- A reduction wheel in a servo, turning directly above the motor. Heights in mm from its lower face.
- Input: bronze pinion, 12 teeth, module 0.3, 20°, shift +0.35, 9.0 away, reaching from -0.6 to 1.7. Reduction 4:1.
- Output: 0.15 N m at stall into a steel pinion with a knurled stub, Ø2.6 x 2.0, whose teeth must start at 5.85.
- In the middle stands a fixed nylon hood, Ø6.6, with a boss up to 3.7. The wheel must turn round it and may rest on the boss, with 0.15 of play.
- Another pinion, tip Ø7.74, turns 9.0 away from 1.8 upwards.
- Case walls come within 7.7 of the axis.
- Greased, up to 610 rpm at 6 V; 50,000 a year.

A plain disc can't work here, because the hood fills the middle at the height of the teeth. The wheel becomes a hat: teeth on the brim, a hollow crown over the hood, and a roof that holds the steel pinion.

The hollow is 7.2 mm, 0.3 clear of the hood all round. The crown is 9.6 mm outside, which leaves a 1.2 mm wall and passes the neighbouring pinion by 0.33. The roof is 2 mm thick, matching the stub, and sits 0.15 above the boss.

Forty-eight teeth give 4:1. With a shift of -0.35 the tips are 14.76 mm across, inside the case walls. The force is only 0.15 N m / 7.2 mm = 21 N, so a 1.2 mm face sees 58 MPa, or about 150 with the tooth form (a factor of 2.6 for these teeth, loaded at the tip). Brass is enough, and it turns and hobs fast from bar. The crown is turned first, then the hat is hollowed from its rim in a second chucking.

The model, in CadQuery:

```python
"""Second wheel."""

import math
import cadquery as cq

PIN_CENTRES = 9
TIP_CLEARANCE = 0.09  # at the least
MESH_2 = (PIN_CENTRES, 0.3, 20, 12, 48, 0.35, 0.06, 0.04)  # centres, module, pressure angle, pinion, wheel, shift, backlash, thinning
LEAD_IN = 0.3
CLEAR = 0.25
METAL_PRESS = 0.01
STACK_FLOAT, OUTPUT_FLOAT = 0.3, 0.2  # end play on each pin, and of the output
THRUST_GAP = STACK_FLOAT / 3  # under, between and over the two gears on the neighbouring pin, 9.0 away
WHEEL_2_T = 1.2
OUTPUT_WHEEL_T = 4
STUB_2_D = 2.6
HAT_D, HAT_BORE, HAT_ROOF = 9.6, 7.2, 2
EDGE_BREAK = 0.1
PINION_3_L = OUTPUT_WHEEL_T + OUTPUT_FLOAT + CLEAR + 2 * THRUST_GAP
HAT_H = WHEEL_2_T + PINION_3_L


def polar(radius, angle):
    return radius * math.cos(angle), radius * math.sin(angle)


def involute(angle):
    return math.tan(angle) - angle


def gears_of(mesh):
    """Pinion and wheel. Where the centres are spread or the teeth are fine, the tips are turned down to keep their clearance."""
    centres, module, pressure_angle, pinion, wheel, pinion_shift, backlash, pinion_thinning = mesh
    angle, teeth = math.radians(pressure_angle), pinion + wheel
    working = math.acos(module * teeth / 2 * math.cos(angle) / centres)
    shifts = teeth * (involute(working) - involute(angle)) / (2 * math.tan(angle))
    trim = shifts - (centres / module - teeth / 2) + max(TIP_CLEARANCE / module - 0.25, 0)
    return [(module, pressure_angle, count, round(shift, 3), round(thinning, 3), round(module * (count + 2 + 2 * (shift - trim)), 2))
            for count, shift, thinning in ((pinion, pinion_shift, pinion_thinning), (wheel, shifts - pinion_shift, backlash - pinion_thinning))]


def wheel_of(mesh):
    return gears_of(mesh)[1]


def gear_outline(gear, z=0):
    """Involute spur teeth, the first one on +x. The hob's root fillets are left out"""
    module, pressure_angle, teeth, shift, thinning, tip_d = gear
    angle = math.radians(pressure_angle)
    pitch, tip = module * teeth / 2, tip_d / 2
    base, root = pitch * math.cos(angle), pitch - (1.25 - shift) * module
    thickness = module * (math.pi / 2 + 2 * shift * math.tan(angle)) - thinning

    def half(radius):
        return thickness / (2 * pitch) + involute(angle) - involute(math.acos(min(base / radius, 1)))

    foot = max(base, root)
    flank = [foot + (tip - foot) * share for share in (0, 0.05, 0.15, 0.4, 0.7, 1)]
    step = 2 * math.pi / teeth
    outline = cq.Workplane("XY", origin=(0, 0, z)).moveTo(*polar(root, -half(foot)))
    for k in range(teeth):
        mid = k * step
        if root < base:
            outline = outline.lineTo(*polar(base, mid - half(base)))
        outline = (
            outline
            .spline([polar(r, mid - half(r)) for r in flank[1:]], includeCurrent=True)
            .threePointArc(polar(tip, mid), polar(tip, mid + half(tip)))
            .spline([polar(r, mid + half(r)) for r in flank[-2::-1]], includeCurrent=True)
        )
        if root < base:
            outline = outline.lineTo(*polar(root, mid + half(base)))
        outline = outline.threePointArc(polar(root, mid + step / 2), polar(root, mid + step - half(foot)))
    return outline.close()


def turned(points):
    """A turned piece, from the (diameter, height) corners of its half section."""
    return (
        cq.Workplane("XZ")
        .polyline([(d / 2, z) for d, z in points])
        .close()
        .revolve(360, (0, 0, 0), (0, 1, 0))
    )


def cut_teeth(outline, tip, z, width):
    """What the hob or cutter takes from a blank: all that lies outside the teeth."""
    return (
        cq.Workplane("XY", origin=(0, 0, z))
        .circle(tip / 2 + 1)
        .extrude(width)
        .cut(outline.extrude(width))
    )


def spur_gear(blank, gear, z, width):
    *_, tip_d = gear
    return turned(blank).cut(cut_teeth(gear_outline(gear, z), tip_d, z, width))


def bore_corners(d, length, upper=LEAD_IN, lower=0):
    """A through bore with its chamfers, from top to bottom."""
    foot = [(d, lower), (d + 2 * lower, 0)] if lower else [(d, 0)]
    return [(d + 2 * upper, length), (d, length - upper)] + foot


def rim(d, length, lower, upper):
    """A cylinder with its chamfers, from bottom to top."""
    foot = [(d - 2 * lower, 0), (d, lower)] if lower else [(d, 0)]
    return foot + [(d, length - upper), (d - 2 * upper, length)]


def hat_outside():
    *_, tip_d = wheel_of(MESH_2)
    crown = [(HAT_D, WHEEL_2_T), (HAT_D, HAT_H - LEAD_IN), (HAT_D - 2 * LEAD_IN, HAT_H)]
    return rim(tip_d, WHEEL_2_T, LEAD_IN, EDGE_BREAK) + crown


def hat_inside():
    """The hollow of the hat, from its mouth inward."""
    return [(HAT_BORE + 2 * LEAD_IN, 0), (HAT_BORE, LEAD_IN), (HAT_BORE, HAT_H - HAT_ROOF)]


bore = STUB_2_D - METAL_PRESS
blank = hat_outside() + bore_corners(bore, HAT_H)[:2] + [(bore, HAT_H - HAT_ROOF)] + hat_inside()[::-1]

result = spur_gear(blank, wheel_of(MESH_2), 0, WHEEL_2_T)
```
